Two round metal pieces in a robotic mower's front axle lie in plastic saddles, and each has to be held down so that it neither turns nor slides.

- Each piece has a milled flat on top, 14 mm across and 16.2 mm long along its axis.
- On both sides, 20 mm from the axis, stands a plastic tower for a 4.2 mm tapping screw. The towers end 0.2 mm below the flat.
- The worst torque comes when one caster hangs at the end of the axle's swing: 5 N m about the round piece's axis.
- Damp, with fertiliser dust.
- The same piece should serve both places: 8,000 a year.

A flat bar with two holes does this, laser cut from 5 mm stainless 304 and tumbled, with no tooling and no coating to wear.

It is 16 mm wide, so it drops into the 16.2 mm flat and its edges stop the round piece from sliding. It is 54 mm long, with 5 mm holes 40 mm apart. The towers are 0.2 mm low, so the screws pull the plate onto the flat before it can touch plastic, and it stays tight.

The torque sets the thickness. 5 N m on a flat 14 mm across bears on one edge, 7 mm off the axis, with about 710 N. The nearer screw takes 710 × 27 / 40 = 480 N, and the plate bends with 480 × 13 = 6.2 N m. On a section of 16 × 5 mm that is 94 MPa, under half the usual yield of 304.

The model, in build123d:

```python
"""Clamp plate."""

import math
from build123d import *

def both(*half):
    """Corners (x, y, radius) of an outline that is symmetric about x = 0, from its half at positive x, in order of rising y."""
    return [*half, *((-x, y, r) for x, y, r in reversed(half) if x)]


def pairs(*points):
    return [(side * x, y) for x, y in points for side in SIDES]


def oblong(half_width, front, rear, radius):
    return both((half_width, front, radius), (half_width, rear, radius))


SIDES = (1, -1)
CLAMP_W = 16
CLAMP_T = 5
CLAMP_X = 20


def outline(corners, inset=0.0, least=0.6):
    """A face in XY through anticlockwise corners (x, y, radius), set in by inset; no radius shrinks under least."""
    points, stops = [Vector(x, y) for x, y, _ in corners], []
    for k, (_, _, radius) in enumerate(corners):
        come, go = (points[k] - points[k - 1]).normalized(), (points[(k + 1) % len(points)] - points[k]).normalized()
        turn = math.atan2(come.cross(go).Z, come.dot(go))
        left, hand = Vector(-come.Y - go.Y, come.X + go.X).normalized(), math.copysign(1, turn)
        corner, r = points[k] + left * (inset / math.cos(turn / 2)), max(radius - hand * inset, least)
        reach, rise = r * math.tan(abs(turn) / 2), r / math.cos(turn / 2) - r
        stops.append([corner - come * reach, corner + left * (hand * rise), corner + go * reach] if radius else [corner])
    edges = []
    for last, stop in zip(stops[-1:] + stops, stops):
        edges += [Edge.make_line(last[-1], stop[0])] + ([Edge.make_three_point_arc(*stop)] if len(stop) > 1 else [])
    return Face(Wire(edges))


CLAMP_PLATE = oblong(CLAMP_X + 7, -CLAMP_W / 2, CLAMP_W / 2, 3)

with BuildPart() as plate:
    extrude(outline(CLAMP_PLATE), CLAMP_T)
    with Locations(*pairs((CLAMP_X, 0))):
        Hole(CLAMP_T / 2)

result = plate.part
```
